At each end of a grinder's table stroke a dog pushes a finger aside, and this rotary core must then send pilot oil at 14 bar to the other end of a spool, while it drains the first. The core turns in a honed iron bore, 20 mm wide and 46 mm deep; 23 mm below the bore's top four holes meet it at right angles, pump oil from the left and drain to the right (5 mm), and the spool's ends in front and at the rear (4.5 mm). A cover plate with a 14 mm hole lies on top, 8 mm thick; one dog's finger, 7 mm thick, crosses the axis 20 mm above the bore, and its swing is centred 16° to the left of straight rearward. It passes through a hub 23 mm high, which sits on the core's neck and also holds the other dog's finger, 32° to the right; an M5 screw from above locks finger, hub and core together. Stops allow a swing of 90°, but each dog slips past its finger about 24° from mid swing. Pump oil must never run straight to the drain, none may escape at the top, and 60 cores are made a year.

Four ports are to be joined in neighbouring pairs, and the pairs swapped within a quarter turn. Two flats do this: each opens a space beside a central web and joins the two ports that it faces.

- **Web:** it is 7 mm thick. In mid swing its edges cover the 4.5 mm front and rear holes with 1.25 mm to spare on each side, so pump and drain are never linked. A web under 4.5 mm would let oil through there.
- **Opening:** at the stops the web stands at 45° to the ports, and all four are clear about 11° before that. The dogs never bring it so far. They slip past at about 24°, where the front and rear holes are only two thirds open, and mostly the spool has turned the table back before that, soon after the holes begin to open at 7.5°. A small gap is enough: the spool needs only 1 cm³ of oil to shift, and at 14 bar a gap of 1 mm² at each hole passes that in about 0.04 s.
- **Flats:** 10 mm high, they span the 5 mm holes with room for error in height. They are set 16° from the finger, to suit its swing.
- **Sealing:** the body is ground to 19.97 mm, with an O-ring groove 6 mm down.

The core is turned from 42CrMo4 and nitrided, as it moves at every stroke of the table.

CAD program (build123d, mm):

```python
"""Reversing plug."""

from build123d import *

ADD = Mode.ADD
CUT = Mode.SUBTRACT
RIGHT = (1, 0, 0)
BACK = (0, 1, 0)
SIDES = (-1, 1)
STANDING = (Align.CENTER, Align.CENTER, Align.MIN)


def seat(point, way):
    """A place whose z points along way."""
    return Plane(point, x_dir=BACK if way[0] else RIGHT, z_dir=way).location


def both(half, middle=0):
    return (middle - half, middle + half)


VALVE_HIGH = 67
PLUG_D = 20
PLUG_DEEP = 46
PLUG_NECK = 14
PLUG_PLAY = 0.3
HUB_HIGH = 23
PLUG_RING_Z = -6
FINGER_SPREAD = 32
PLUG_FLAT = 10
PLUG_WEB = 7
LEVER_D = 7
LEVER_Z = 20
PLUG_TOP = LEVER_Z + HUB_HIGH / 2
SPOOL_Z = 44


def outline(plane, corners):
    """A closed outline through corners (u, v) or (u, v, radius)."""
    with BuildSketch(plane) as sketch:
        Polygon(*[c[:2] for c in corners], align=None)
        for u, v, radius in (c for c in corners if len(c) == 3 and c[2]):
            fillet(sketch.vertices().sort_by_distance((u, v, 0))[0], radius)
    return sketch.sketch


def rounds(d, zs, places=(Location(),), mode=ADD):
    """A cylinder along the z of each place."""
    with Locations(*[p * Pos(0, 0, min(zs)) for p in places]):
        Cylinder(d / 2, abs(zs[1] - zs[0]), align=STANDING, mode=mode)


def bore(d, zs, places=(Location(),)):
    rounds(d, zs, places, CUT)


def turned(profile, mode=ADD, place=Location()):
    """A profile (r, z) or (r, z, radius), revolved about the z of place."""
    revolve(place * outline(Plane.XZ, profile), Axis.Z.located(place), mode=mode)


def ring_groove(r, z, cord):
    """The profile of an O-ring's groove on a shaft."""
    floor = r - 0.76 * cord
    return [(r, z - 0.7 * cord), (floor, z - 0.7 * cord), (floor, z + 0.7 * cord), (r, z + 0.7 * cord)]


def valve_plug():
    r, neck = PLUG_D / 2 - 0.015, PLUG_NECK / 2 - 0.02
    turned([(0, -PLUG_DEEP), (r - 1, -PLUG_DEEP), (r, 1 - PLUG_DEEP), *ring_groove(r, PLUG_RING_Z, 2), (r, -PLUG_PLAY), (neck, -PLUG_PLAY), (neck, PLUG_TOP - 0.5),
            (neck - 0.5, PLUG_TOP), (0, PLUG_TOP)])
    bore(LEVER_D, both(PLUG_D), [seat((0, 0, LEVER_Z), RIGHT)])
    bore(5, (LEVER_Z, PLUG_TOP))


with BuildPart() as plug:
    valve_plug()
    for s in SIDES:  # each flat joins two neighbouring ports
        with Locations(Rot(0, 0, -FINGER_SPREAD / 2) * Pos(0, s * (PLUG_WEB + PLUG_D) / 2, SPOOL_Z - VALVE_HIGH)):
            Box(2 * PLUG_D, PLUG_D, PLUG_FLAT, mode=CUT)

result = plug.part
```
